A pipette hangs on the user's index finger by this part, at the back of the handle. The handle has a flat track, parallel to its axis, 15.6 mm wide, 28 mm long and 2.6 mm thick, with a 4.3 x 17 mm slot along its middle. The track begins 6.5 mm above the slot; from there up the head bulges out, by nearly 10 mm at 20 mm above the slot.

Inside, a 1.2 mm plate with two 4.2 mm holes, 5 mm apart, must travel with the part. A 31 N spring, 6.4 mm across, stands on the plate round the upper hole. It needs a seat 9 mm inside the track's outer face, so that it clamps the track between plate and part. A cup on the plate, 6.8 mm wide inside and 8.8 mm outside, surrounds the spring and ends 0.3 mm short of that seat; when the part tilts, the seat must land on it, since the spring alone can't carry a hard push.

The height must adjust by at least 6 mm without tools and hold against 10 N along the handle; reckon with a friction coefficient of 0.25. When the thumb ejects a tip, the finger may push up with 40 N. Ethanol wipes; 10,000 a year.

The finger needs a hook that slides when wanted and stays put under load. I mould it in PC-ABS, with an arch 23.8 mm wide inside, open downward.

Two 4 mm studs pass through the slot and keep it from turning. They allow 17 - 5 - 4 = 8 mm of travel. The upper one is 9 mm long and takes a screw and washer as the spring's seat. The washer is a large one, 8 mm across, so that it lands on the cup's rim and doesn't drop inside. Two rubbing faces hold 2 x 0.25 x 31 = 15.5 N.

A harder push, 15.3 mm out from the track, tilts the rest about the top of its flat, 5.6 mm above that stud. The faces are then pressed with 15.3 / 5.6 = 2.7 times the load, and grip with 2 x 0.25 x 2.7 = 1.4 times. It locks. Clamped at the lower stud, it would grip with only 0.7 times and slide. Users move it by the foot, close to the track.

The arch is 15.2 x 4.4 mm. At 40 N it sees 40 x 13.2 / 29 = 18 MPa.

CAD program (FreeCAD, mm):

```python
"""Finger rest."""

import math
import FreeCAD as App
import Part
from FreeCAD import Vector

PILOT = 1.7
PILOT_L = 6.6
TRACK_T = 2.6
REST_HALF, REST_T, HOOK_R, HOOK_RISE = 7.6, 4.4, 14.1, 7
CLAMP_Z, STUD_GAP = 7, 5  # clamped high up, the rest cocks and locks under a load on its hook
STUD_D = 4
SHUTTER_T = 1.2
STUD_L = 9


def cone(start, end, d, draft=0.0):
    """A pin, boss or hole of diameter d at its start, widening toward its end."""
    start = Vector(*start)
    way = Vector(*end) - start
    if not draft:
        return Part.makeCylinder(d / 2, way.Length, start, way)
    return Part.makeCone(d / 2, d / 2 + way.Length * math.tan(math.radians(draft)), way.Length, start, way)


def path(along):
    """The point and the direction at a length along the rest: a straight stand, then a half-round hook."""
    if along <= HOOK_RISE - foot:
        return Vector(0, stand, foot + along), Vector(0, 0, 1)
    a = (along - (HOOK_RISE - foot)) / HOOK_R
    point = Vector(0, stand + HOOK_R * (1 - math.cos(a)), HOOK_RISE + HOOK_R * math.sin(a))
    return point, Vector(0, math.sin(a), math.cos(a))


stand, foot = 1.2, -4.5
path_length = HOOK_RISE - foot + math.pi * HOOK_R

sections = []
for k in range(1, 24):
    along = path_length * (1 - math.cos(math.pi * k / 24)) / 2
    full = lambda nose: math.sqrt(1 - (1 - min(min(along, path_length - along) / nose, 1)) ** 2)
    center, direction = path(along)
    x_dir = Vector(1, 0, 0)
    y_dir = direction.cross(x_dir)
    ellipse = Part.Ellipse(center + x_dir * (REST_HALF * full(7)), center + y_dir * (REST_T / 2 * full(3)), center)
    sections.append(Part.Wire([ellipse.toShape()]))
rest = Part.makeLoft(sections, True, False, False, 8)

rest = rest.cut(Part.makeBox(30, 5, 60, Vector(-15, -5, -30)))
for z, length in ((CLAMP_Z, STUD_L), (CLAMP_Z - STUD_GAP, TRACK_T + SHUTTER_T)):
    rest = rest.fuse(cone((0, -TRACK_T, z), (0, stand, z), STUD_D))
    rest = rest.fuse(cone((0, -length, z), (0, -TRACK_T, z), STUD_D - 0.15, 0.6))
rest = rest.cut(cone((0, PILOT_L - STUD_L, CLAMP_Z), (0, -STUD_L, CLAMP_Z), PILOT, 0.5))

result = rest.removeSplitter()
Part.show(result)
```
